- The shaft guides the rotor of a drone motor and holds it down against the propeller's pull.
- Datum: motor axis, z = 0 on the motor's mounting face.
- Two ball bearings, bore 10 mm and 6 mm wide, lie at z = -2 to 4 and 15.5 to 21.5. Their inner rings are slid on and bonded.
- The rotor's housing, of aluminium 6061-T6 with a 35 mm boss, has a 10 mm bore from z = 22.5 to 31, and is to be a press fit.
- A propeller plate 3 mm thick lies on z = 31, with a 13.2 mm hole round the axis.
- A 10 x 1 mm circlip under the lower bearing takes 83 N of upward thrust.
- Drive torque goes from housing to propeller and doesn't pass through the shaft.
- 5,300 rpm, rain and fertiliser dust. 1,800 a year.

The bearings fix the diameter, and strength is ample: 83 N on the 9.6 mm groove is 1.1 MPa. What matters is fit and wear, so I use 420 stainless, turned with stock, hardened to 48 HRC and ground.

The lower length is ground to 9.98 mm, which slides through both 10 mm inner rings and leaves a film for the bond. Above z = 22.5 it grows to 10.03 mm, a 0.03 mm press in the housing. The step lets the bearings' length pass the housing's bore freely during pressing.

The housing's bore sets the press. At 0.04 mm it would be stressed to about 300 MPa, past the 276 MPa at which 6061-T6 yields; 0.03 mm keeps it near 220 MPa. A hard, square edge at z = 22.5 would shave the bore, so the seat begins with a taper 1 mm long, up from 9.98 mm. And the grinding wheel would leave a radius under the head that holds it off the housing, so a relief groove 1 mm wide and 0.2 mm deep is turned there. Between taper and groove, 6.5 mm of the seat has its full diameter.

A 13 mm head, 2.5 mm high, bears on the housing, so the thrust doesn't rely on the press fit. It stays inside the propeller plate's hole and below its top. The circlip groove, 1.1 mm wide, begins right under the lower bearing, and the shaft ends 1.9 mm below it.

CAD program (FreeCAD, mm):

```python
"""Motor shaft."""

import FreeCAD as App
import Part
from FreeCAD import Vector

LEAD_IN = 0.5
BELL_TOP = 25
BELL_WEB = 2.5
BELL_BOSS_TOP = 31
BASE_PILOT_H = 2
BEARING_BORE = 10
SHAFT_D = BEARING_BORE - 0.02
SHAFT_END, SHAFT_HEAD_D, SHAFT_HEAD_H, SHAFT_PRESS = -5, 13, 2.5, 0.03
SEAT_TAPER = 1  # leads the press seat into the housing
RELIEF_W, RELIEF_DEPTH = 1, 0.2  # under the head, for the grinding wheel
CLIP_GROOVE_D = 9.6
CLIP_GROOVE_W = 1.1


def half_section(points):
    """(radius, height) points, to be revolved about z."""
    return Part.Face(Part.makePolygon([Vector(r, 0, z) for r, z in [*points, points[0]]]))


BELL_CEILING = BELL_TOP - BELL_WEB
BELL_HOLE = BEARING_BORE
SHAFT_SEAT_D = BELL_HOLE + SHAFT_PRESS
CLIP_Z = -BASE_PILOT_H - CLIP_GROOVE_W
SHAFT_OUTSIDE = [(SHAFT_D / 2 - LEAD_IN, SHAFT_END), (SHAFT_D / 2, SHAFT_END + LEAD_IN), (SHAFT_D / 2, BELL_CEILING), (SHAFT_SEAT_D / 2, BELL_CEILING + SEAT_TAPER),
                 (SHAFT_SEAT_D / 2, BELL_BOSS_TOP - RELIEF_W), (SHAFT_SEAT_D / 2 - RELIEF_DEPTH, BELL_BOSS_TOP - RELIEF_W), (SHAFT_SEAT_D / 2 - RELIEF_DEPTH, BELL_BOSS_TOP),
                 (SHAFT_HEAD_D / 2, BELL_BOSS_TOP), (SHAFT_HEAD_D / 2, BELL_BOSS_TOP + SHAFT_HEAD_H - LEAD_IN), (SHAFT_HEAD_D / 2 - LEAD_IN, BELL_BOSS_TOP + SHAFT_HEAD_H)]

profile = half_section([(0, SHAFT_END), *SHAFT_OUTSIDE, (0, BELL_BOSS_TOP + SHAFT_HEAD_H)])
shaft = profile.revolve(Vector(0, 0, 0), Vector(0, 0, 1), 360)
clip_groove = Part.makeCylinder(BEARING_BORE, CLIP_GROOVE_W, Vector(0, 0, CLIP_Z)).cut(
    Part.makeCylinder(CLIP_GROOVE_D / 2, CLIP_GROOVE_W, Vector(0, 0, CLIP_Z)))
shaft = shaft.cut(clip_groove)

result = shaft
Part.show(result)
```
